- 4,000 a year, for a bench vise that swivels on a bolted base.
- Job: hangs under the base's ledge. Two screws pull it up to lock the vise at any angle; eased a quarter turn, they let it drop 0.375 mm and turn with the body.
- Datum: bench face z = 0, swivel axis at the centre.
- Base: ledge underside at z = 13.5, with a 136 mm bore above it and a 148 mm recess below.
- Body: underside at z = 19. It must never touch the ring, or the clamping is lost.
- Screws: M10 x 1.5, 56.5 mm to either side of the centre, coming from above and ending at z = 3.
- Load: 5.4 kN from each screw.
- The ring must clear the bench, also when dropped.

Two screws pull at a radius of 56.5 mm while the ledge pushes back at about 70 mm, so the ring needs depth beside its threads. It is sand cast in grey iron, turned on both sides, then drilled and tapped.

It runs from z = 2 to z = 17. That leaves 2 mm to the bench, 1.6 mm when dropped, and 2 mm to the body. The 15 mm height is also 1.5 times the thread's diameter, of which the screws fill 14 mm.

The outside is 146 mm, to turn in the 148 mm recess. At z = 13.5 it steps in to 135 mm and enters the base's bore; the shoulder bears on 5 mm of the ledge. The ring's bore is 112 mm, which would cut through the tapped holes, so a boss of 12 mm radius surrounds each. The iron beside the threads remains the most stressed place.

CAD program (FreeCAD, mm):

```python
"""Clamp ring."""

from math import radians, tan

import FreeCAD as App
import Part
from FreeCAD import Vector

DRAFT, STOCK, BLEND = 1.2, 2.5, 3  # on all castings: degrees, what is left for machining, inside radii
SLOPE = tan(radians(DRAFT))
LEDGE_Z = 13.5
RING_D, RING_STEP_D, RING_BORE, RING_Z, RING_H, BOSS_R = 146, 135, 112, 2, 15, 12
LOCK_Y = 56.5
LOCK_D = 10


def clamp_ring_casting():
    height = RING_H + 4
    fall = height * SLOPE
    bottom = RING_Z - 2
    outside = Part.makeCone(RING_D / 2 + STOCK, RING_D / 2 + STOCK - fall, height, Vector(0, 0, bottom))
    bore = Part.makeCone(RING_BORE / 2, RING_BORE / 2 + fall, height, Vector(0, 0, bottom))
    # the seam of the bore is turned into a boss, so that it leaves no edge
    ring = outside.cut(bore.rotated(Vector(0, 0, 0), Vector(0, 0, 1), 90))
    bosses = [Part.makeCone(BOSS_R, BOSS_R - fall, height, Vector(0, y, bottom)) for y in (LOCK_Y, -LOCK_Y)]
    ring = ring.multiFuse(bosses).removeSplitter()
    # the upright corners between the bosses and the bore
    corners = [e for e in ring.Edges
               if e.BoundBox.ZLength > RING_H and abs(e.CenterOfMass.x) < BOSS_R]
    return ring.makeFillet(2 * BLEND, corners)


machined = Part.makeCylinder(RING_D / 2, LEDGE_Z - RING_Z, Vector(0, 0, RING_Z)).fuse(
    Part.makeCylinder(RING_STEP_D / 2, RING_Z + RING_H - LEDGE_Z, Vector(0, 0, LEDGE_Z))
)

result = clamp_ring_casting().common(machined)
for y in (LOCK_Y, -LOCK_Y):
    result = result.cut(Part.makeCylinder(LOCK_D / 2, RING_H, Vector(0, y, RING_Z)))

Part.show(result)
```
